This is the front upper quarter of a toy robot's egg-shaped body, 54 mm in radius at its level seam and 110 mm high; the datum is the floor under the egg's axis, with x sideways, y rearward and z up. It meets the lower shell at z = 37 (screws from below at x ±23, y −25; a lip 52.8 mm in outer radius stands 1.8 mm above the seam) and the rear shell at y = 0 (screws at x ±33, z 84, their seats ending at y −14; from z 60.5 up a lip 1.2 mm under the skin reaches 1.8 mm forward), and it holds a visor 66.2 mm wide from z 53.3 to 88.1, whose flange bears from inside and whose backing frame screws on at x ±38, y −21, z 65. It also carries a 1.6 mm deck with its top at z 90 and wings to x ±28.6, y ±22, surrounds a sprung cap 47 mm wide that reaches to y −35.3, stops its tabs at z 93.8, and holds down two wheel arches with crowns at z 59.4, under 45 N on each side of the deck, 35 N on each visor screw and a 70 N outward pull, at z 13, on the pod that each arch carries outside, for 50,000 a year.

The shell must look clean outside and hold its neighbours inside, so I mould it in ABS with a 2.2 mm wall. The cavity leaves forward. Most features inside therefore run fore and aft and release along y; the two upright bosses for the screws from below, and the ribs over the wheel arches, need slides that draw down.

The deck slides into slotted ribs at x ±24.5. The slots taper and have lead-ins, so the deck enters loosely and ends with 0.1 mm of play fore and aft. The upper edges of the same slots stop the cap's tabs. A second pair of ribs at x ±28 keeps the deck down, with 0.26 mm of play over its front edge, which the cap's spring takes up. These have jaws under the deck too, to share its load: each rib is only 1.0 mm thick at the end of its slot, and it takes two to make up the 2 mm that one thick rib would have there.

The visor opening is 66.4 mm wide, 0.1 mm a side over the pane, with a 0.6 mm rounded edge. A rib at z 49 reaches 5.6 mm inward and stiffens the band below it. Upright ribs across the shell, two above each wheel opening, hold the arches down. The upright screw bosses are 5 mm across and the four that open aft 4 mm, with 1.8 mm pilots for 2.3 mm thread-forming screws.

The outside stays clean only if the ribs are thin where they join the 2.2 mm wall: more than about 1.3 mm there (60%) shows as sink marks in ABS. The draft would thicken deck ribs that start at 1.6 mm to 2.2 mm, level shelves over the arches to 3.1 mm and a 1.2 mm rib at z 49 to 1.7 mm (2.9 mm at x ±23, if the plates over the upright bosses lay just under it). So every rib starts at 0.6 to 1.0 mm and comes to 1.3 mm at most at the wall, and the plates lie in line with the rib at z 49. The ribs over the arches stand across the shell, because fore-and-aft ones would lie almost along the side wall and thicken it. The pilots that open aft run on to the wall and leave about 1.5 mm of it, so that no boss meets it solid. A 5 mm boss would still be 1.8 mm thick round its pilot there, so these bosses are 4.3 mm across at the wall, which leaves 1.3 mm, with ribs along them against splitting.

The part in FreeCAD (millimetres):

```python
"""Front shell."""

import math
import FreeCAD as App
import Part
from FreeCAD import Vector

WALL = 2.2  # shells
WEB = 1.6  # inner pieces
FOOT = 1.3  # ribs where they join the wall: 60% of it, as thicker ones show outside as sink marks
EAR = 2.4  # lugs that carry a load into a screw
DRAFT = 0.75  # degrees
SLOPE = math.tan(math.radians(DRAFT))
PLAY = 0.1  # a side, between pieces that locate each other
SCREW_D = 2.3
SCREW_L = 8
PILOT = 1.8
BOSS = 5
SLIM_BOSS = 4  # those that stand on the wall, where the draft brings them to 4.3
HEIGHT, RADIUS, SEAM = 110, 54, 37
DOME = [(0, HEIGHT), (20, HEIGHT), (45, 98), (RADIUS, 73), (RADIUS, SEAM)]
LIP_T = 1
LIP_H = 1.8
EDGE_R = 0.6
BODY_SCREWS = [(23, -25, SEAM), (33.5, 29, SEAM - EAR)]  # tops of the lower shell's screw tubes, front and rear, and mirrored; this part uses the front ones
BODY_BOSS_H, LIP_END = 12, 60.5  # the bosses end in line with the rib at SILL_Z; the upright seam has its lip from LIP_END up
DOME_SCREW = (33, 84)  # x and z, and mirrored
DOME_BOSS_Y = -14
WELL_X, WELL_FRONT, WELL_REAR, ARCH_H = 35.4, 25, 20, 20.8
ARCH_RIB_X, ARCH_RIB_Y = 46, (3.5, 8)  # upright ribs over the wheel arches: inner edge, and distances from the upright seam
VISOR_W, VISOR_TOP, VISOR_MID, VISOR_LOW = 66.4, 88.2, 66, 53.2
VISOR_FULL, VISOR_BROW, VISOR_CHEEK = 20.5, 80, 55  # poles of its outline
BAFFLE_SCREW = (38, 65)
BAFFLE_EAR_Y = -21
SILL_Z, SILL_Y, SILL_DEEP = 49, -31, 5.6  # a rib behind the narrow band under the visor
CAP_W, CAP_FRONT, CAP_REAR, CAP_GAP = 47, 35.3, 27, 0.3
CAP_FULL = (0.68, 0.58)  # how square its front and rear are
CAP_TRAVEL, CAP_Z, OPENING_Z = 2, 101, 91.5  # the outline holds at CAP_Z
TAB_T = 1.8
DECK_Z = 90
DECK_WINGS = (57.2, 44)
DECK_RIB_X, KEEPER_X, JAW_Y, JAW_Z, LEDGE_Y = 24.5, 28, 8, 85.2, 11  # the slotted ribs
DECK_UNDER = DECK_Z - WEB
SKIRT_Z = DECK_Z + CAP_TRAVEL
UP = (0, 0, 1)
FORE = (0, -1, 0)


def pairs(points):
    """Each point and its mirror image across the middle plane."""
    return [(side * p[0], *p[1:]) for p in points for side in (1, -1)]


def level(points, z):
    return [(x, y, z) for x, y in points]


def upright(points, y):
    return [(x, y, z) for x, z in points]


def pins(tips, d, length, way):
    """Bosses, d across at their tips, that widen by the draft along way."""
    return [Part.makeCone(d / 2, d / 2 + length * SLOPE, length, Vector(*tip), Vector(*way)) for tip in tips]


def pilots(mouths, depth, way):
    """Drafted pilot holes for the screws, each with a lead-in."""
    holes = []
    for mouth in mouths:
        holes.append(Part.makeCone((PILOT + depth * SLOPE) / 2, (PILOT - depth * SLOPE) / 2, depth, Vector(*mouth), Vector(*way)))
        holes.append(Part.makeCone(SCREW_D / 2 + PLAY, PILOT / 2, 0.4, Vector(*mouth), Vector(*way)))
    return holes


def slab(x, y, z, way):
    """A block that has these limits at one end and widens by the draft along way."""
    spans = [sorted(span) for span in (x, y, z)]
    k = [abs(v) for v in way].index(1)
    (u0, u1), (v0, v1) = spans[(k + 1) % 3], spans[(k + 2) % 3]
    ends = []
    for at, g in zip(spans[k][::way[k]], (0, (spans[k][1] - spans[k][0]) * SLOPE)):
        corners = [(at, u, v) for u, v in ((u0 - g, v0 - g), (u1 + g, v0 - g), (u1 + g, v1 + g), (u0 - g, v1 + g), (u0 - g, v0 - g))]
        ends.append(Part.makePolygon([Vector(*(c[-k:] + c[:-k])) for c in corners]))
    return Part.makeLoft(ends, True, True)


def both(x, y, z, way):
    """A slab on each side of the middle plane."""
    return [slab((side * x[0], side * x[1]), y, z, way) for side in (1, -1)]


def twice(solid):
    return [solid, solid.mirror(Vector(0, 0, 0), Vector(1, 0, 0))]


def about(middle, width):
    return middle - width / 2, middle + width / 2


def rib_tip(length):
    """How thick a rib starts, so that the draft brings it to FOOT over length."""
    return FOOT - 2 * length * SLOPE


def bezier(*poles):
    curve = Part.BezierCurve()
    curve.setPoles([Vector(*p) for p in poles])
    return curve.toShape()


def inside(poles, depth):
    """The curve that runs depth inside a Bezier outline."""
    curve = bezier(*[(r, 0, z) for r, z in poles])
    if not depth:
        return curve
    spots = [(curve.valueAt(k / 24), curve.tangentAt(k / 24)) for k in range(25)]
    spline = Part.BSplineCurve()
    spline.interpolate([p + Vector(t.z, 0, -t.x) * depth for p, t in spots])
    return spline.toShape()


def dome(depth=0, side=0):
    """All that lies deeper than depth under the skin above the seam; side -1 gives the front half, 1 the rear."""
    curve = inside(DOME, depth)
    first, last = curve.valueAt(curve.FirstParameter), curve.valueAt(curve.LastParameter)
    lines = Part.makePolygon([last, Vector(0, 0, last.z), first])
    face = Part.Face(Part.Wire([curve, *lines.Edges]))
    if side < 0:
        face.rotate(Vector(0, 0, 0), Vector(*UP), 180)
    return face.revolve(Vector(0, 0, 0), Vector(*UP), 180 if side else 360)


def layer(outer, inner, room):
    """What lies in room between two depths under the dome's skin."""
    return room.common(dome(outer)).cut(dome(inner))


def seam_band(outer, inner, y, low=SEAM):
    """The strip between two depths along the upright seam, from y[0] to y[1] and from z = low up, in two halves."""
    a, b = inside(DOME, outer), inside(DOME, inner)
    top = Part.makeLine(a.valueAt(a.FirstParameter), b.valueAt(b.FirstParameter))
    foot = Part.makeLine(a.valueAt(a.LastParameter), b.valueAt(b.LastParameter))
    half = Part.Face(Part.Wire([a, foot, b, top]))
    half.translate(Vector(0, y[0], 0))
    band = half.extrude(Vector(0, y[1] - y[0], 0))
    below = Part.makeBox(3 * RADIUS, RADIUS, low, Vector(-1.5 * RADIUS, -RADIUS / 2, 0))
    return twice(band.cut(below))


def arch_outline(x, grow):
    front, rear, top = -WELL_FRONT - grow, WELL_REAR + grow, SEAM + ARCH_H + grow
    middle, crown = Vector(x, 0, SEAM), Vector(x, 0, top)
    front_end, rear_end = Vector(x, front, SEAM), Vector(x, rear, SEAM)
    # each ellipse starts on its longer half axis
    front_arc = Part.Ellipse(front_end, crown, middle).toShape(0, math.pi / 2)
    rear_arc = Part.Ellipse(crown, rear_end, middle).toShape(0, math.pi / 2)
    feet = Part.makePolygon([rear_end, Vector(x, rear, SEAM - 1), Vector(x, front, SEAM - 1), front_end])
    return Part.Wire([front_arc, rear_arc, *feet.Edges])


def arch_room(grow=0):
    """The room over the left wheel, with twice the usual draft."""
    return Part.makeLoft([arch_outline(x, grow + (x - RADIUS) * 2 * SLOPE) for x in (WELL_X, RADIUS + 2)], True, True)


def visor_room():
    """The visor's outline, drawn through the face."""
    x, y, curves = VISOR_W / 2, -15, []
    for side in (1, -1):
        upper = bezier((0, y, VISOR_TOP), (side * VISOR_FULL, y, VISOR_TOP), (side * x, y, VISOR_BROW), (side * x, y, VISOR_MID))
        lower = bezier((side * x, y, VISOR_MID), (side * x, y, VISOR_CHEEK), (side * VISOR_FULL, y, VISOR_LOW), (0, y, VISOR_LOW))
        curves += [upper, lower][::side]
    return Part.Face(Part.Wire(curves)).extrude(Vector(0, -RADIUS, 0))


def cap_outline(grow, z):
    x, front, rear = CAP_W / 2 + grow, -CAP_FRONT - grow, CAP_REAR + grow
    curves = []
    for s, y, full in ((1, front, CAP_FULL[0]), (-1, front, CAP_FULL[0]), (-1, rear, CAP_FULL[1]), (1, rear, CAP_FULL[1])):
        curves.append(bezier((s * x, 0, z), (s * x, full * y, z), (s * full * x, y, z), (0, y, z)))
    return Part.Wire(curves)


def cap_room(grow=0, low=DECK_Z, high=HEIGHT + 2):
    """The cap's outline, drafted from below."""
    return Part.makeLoft([cap_outline(grow + (CAP_Z - z) * SLOPE, z) for z in (low, high)], True, True)


def skin_edges(part, near):
    """The edges on the dome's outer skin whose middles pass the test near."""
    skin = inside(DOME, 0).revolve(Vector(0, 0, 0), Vector(*UP), 360)
    edges = []
    for e in part.Edges:
        if e.Degenerated:
            continue
        points = e.discretize(Number=5)[1:4]
        if near(points[1]) and all(Part.Vertex(p).distToShape(skin)[0] < 0.005 for p in points):
            edges.append(e)
    return edges


def slotted_ribs(side, x, top):
    """A rib each side whose slot, tapered and with lead-ins, takes what lies between the deck's underside and top."""
    way, far, lead = (0, side, 0), side * RADIUS, 3
    thick, root = rib_tip(25), DECK_WINGS[1] / 2 + PLAY
    ribs = both(about(x, thick), (side * LEDGE_Y, far), (DECK_Z, HEIGHT), way)
    ribs += both(about(x, thick), (side * JAW_Y, far), (JAW_Z, DECK_Z), way)
    slot = [(0, top + 1.2), (LEDGE_Y, top + 1.2), (LEDGE_Y + lead, top + (root - LEDGE_Y - lead) * SLOPE), (root, top), (root, DECK_UNDER),
            (JAW_Y + lead, DECK_UNDER - (root - JAW_Y - lead) * SLOPE), (JAW_Y, DECK_UNDER - 1), (0, DECK_UNDER - 1)]
    outline = Part.makePolygon([Vector(-RADIUS, side * y, z) for y, z in slot + slot[:1]])
    return ribs[0].multiFuse(ribs[1:]).cut(Part.Face(outline).extrude(Vector(2 * RADIUS, 0, 0)))


def half_dome(side):
    """What the front (-1) and the rear shell (1) have in common."""
    x, y, _ = BODY_SCREWS[side > 0]
    far, top = side * RADIUS, SEAM + BODY_BOSS_H
    way, crown = (0, side, 0), SEAM + ARCH_H + WEB

    # keep the wheel arches down when a pod is pulled; slides form them from below
    props = Part.Compound([rib for at in ARCH_RIB_Y for rib in both((ARCH_RIB_X, RADIUS), about(side * at, rib_tip(18)), (crown - 3, HEIGHT), UP)])
    props = props.cut(twice(arch_room(WEB + 1.5 * PLAY)))

    fittings = both(about(x, rib_tip(10)), (y + side * 2, far), (SEAM + LIP_H + 0.5, top), UP)
    fittings += both(about(x, BOSS + 2), (y - side * (BOSS / 2 + 0.5), far), about(top, rib_tip(26)), way)
    fittings.append(slotted_ribs(side, DECK_RIB_X, SKIRT_Z + TAB_T))  # carry the deck, and stop the cap's tabs
    fittings.append(slotted_ribs(side, KEEPER_X, DECK_Z + 2.6 * PLAY))  # help to carry the deck, and keep it down
    fittings.append(props)
    fittings = fittings[0].multiFuse(fittings[1:]).common(dome(WALL / 2))

    shell = dome(0, side).cut(dome(WALL, side)).cut(twice(arch_room()))
    shell = shell.makeFillet(EDGE_R, skin_edges(shell, lambda p: abs(p.x) > WELL_X and SEAM + 1 < p.z < SEAM + ARCH_H + 1 and abs(p.y) > 1))
    # rebate for the lower shell's lip
    shell = shell.cut(Part.makeCylinder(RADIUS - WALL + LIP_T + PLAY, LIP_H + 2 * PLAY, Vector(0, 0, SEAM)))
    screws = level(pairs([(x, y)]), SEAM)
    shell = shell.fuse([fittings, *pins(screws, BOSS, BODY_BOSS_H, UP)])
    return shell.cut(pilots(screws, BODY_BOSS_H - WEB, UP)).removeSplitter()


def make_front_shell():
    dome_screws, baffle_screws = upright(pairs([DOME_SCREW]), DOME_BOSS_Y), upright(pairs([BAFFLE_SCREW]), BAFFLE_EAR_Y)
    bosses = pins(dome_screws + baffle_screws, SLIM_BOSS, 20, FORE)
    for (x, z), y in ((DOME_SCREW, DOME_BOSS_Y), (BAFFLE_SCREW, BAFFLE_EAR_Y)):  # ribs against splitting; the level one reaches the side wall
        bosses += both((x - BOSS / 2, RADIUS), (y - 0.5, -RADIUS), about(z, rib_tip(13)), FORE)
        bosses += both(about(x, rib_tip(13)), (y - 0.5, -RADIUS), about(z, BOSS), FORE)
    bosses = bosses[0].multiFuse(bosses[1:]).common(dome(WALL / 2))

    shell = half_dome(-1).cut(visor_room())
    shell = shell.makeFillet(EDGE_R, skin_edges(shell, lambda p: p.y < -WELL_FRONT - 5 and VISOR_LOW - 1 < p.z < VISOR_TOP + 1))
    shell = shell.cut(seam_band(WALL - LIP_T - PLAY, WALL + 0.5, (-LIP_H - 2 * PLAY, 0), LIP_END - 3 * PLAY))
    shell = shell.cut(cap_room(CAP_GAP, OPENING_Z))
    sill = slab(about(0, 2 * RADIUS), (SILL_Y, -RADIUS), about(SILL_Z, rib_tip(RADIUS - WALL + SILL_Y)), FORE)
    shell = shell.fuse([bosses, layer(WALL / 2, WALL + SILL_DEEP, sill)])
    shell = shell.cut(pilots(dome_screws, SCREW_L + 3, FORE))  # these run on to the wall, so that no boss meets it solid
    shell = shell.cut(pilots(baffle_screws, SCREW_L + 2, FORE))
    return shell.removeSplitter()


result = make_front_shell()
Part.show(result)
```
